A gear motor drives two chains that run upward from its shaft. It needs a base that lets us tension them.

Take x from the gearbox's front face toward the motor, and y across from the shaft's axis. Four fixed upright M12 studs stand at x 23 and 123, y ±103 mm; nuts above and below will clamp the base. The motor's feet have 9 mm holes at x 35 and 100, y ±65 mm. A guard wall stands at x -2 mm.

The shaft must be adjustable by 13 mm up and down, and by 4 mm each way in y to even out the two chains. At rated torque the chains pull upward with 1,330 N at x -50 mm. There's little room for a spanner underneath. One per conveyor, 100 a year.

The nuts on the studs give the height, so the base can be a flat plate: S235, 144 x 250 x 10 mm, laser cut. Its four stud holes are slots, 13.5 mm wide and 8 mm longer than that in y, which gives the 4 mm of shift each way.

The motor's M8 holes are tapped into the plate. Ten millimetres of thread is enough for M8, and no nut has to be held from below.

The pull acts in front of the plate, so the front studs take more than all of it: 1,330 x 173/100 = 2,300 N, or 1,150 N each. The nearest motor bolts are 38 mm away, which gives 44 N·m. On the 36 mm of net width around them, that is about 73 MPa. The front edge stays 3 mm clear of the guard wall.

The model, in FreeCAD:

```python
"""Motor plate."""

import FreeCAD as App
import Part
from FreeCAD import Vector

PLATE_T = 10
BEARER_X = (-345, -245)
MOTOR_X = -368
MOTOR_BOLT = 8
MOTOR_BOLTS = [(x, y) for x in (35, 100) for y in (-65, 65)]  # from the gearbox's face
JACK_HOLE = 13.5
JACK_Y = 103
JACK_EDGE = 22
MOTOR_SHIFT = 4  # the motor plate slides so far each way in y, until both drive chains are equally tight
JACKS = [(x - MOTOR_X, y) for x in BEARER_X for y in (-JACK_Y, JACK_Y)]


def jack_slot(x, y):
    r = JACK_HOLE / 2
    low, high = y - MOTOR_SHIFT, y + MOTOR_SHIFT
    wire = Part.Wire([
        Part.LineSegment(Vector(x + r, low, 0), Vector(x + r, high, 0)).toShape(),
        Part.Arc(Vector(x + r, high, 0), Vector(x, high + r, 0), Vector(x - r, high, 0)).toShape(),
        Part.LineSegment(Vector(x - r, high, 0), Vector(x - r, low, 0)).toShape(),
        Part.Arc(Vector(x - r, low, 0), Vector(x, low - r, 0), Vector(x + r, low, 0)).toShape(),
    ])
    return Part.Face(wire).extrude(Vector(0, 0, PLATE_T))


(x0, y0), (x1, y1) = JACKS[0], JACKS[-1]
plate = Part.makeBox(
    x1 - x0 + 2 * JACK_EDGE,
    y1 - y0 + 2 * JACK_EDGE,
    PLATE_T,
    Vector(x0 - JACK_EDGE, y0 - JACK_EDGE, 0),
)
corners = [e for e in plate.Edges if abs(e.tangentAt(e.FirstParameter).z) > 0.5]
plate = plate.makeFillet(PLATE_T, corners)

holes = [jack_slot(x, y) for x, y in JACKS]
holes += [Part.makeCylinder(MOTOR_BOLT / 2, PLATE_T, Vector(x, y, 0)) for x, y in MOTOR_BOLTS]
plate = plate.cut(holes)

result = plate
Part.show(result)
```
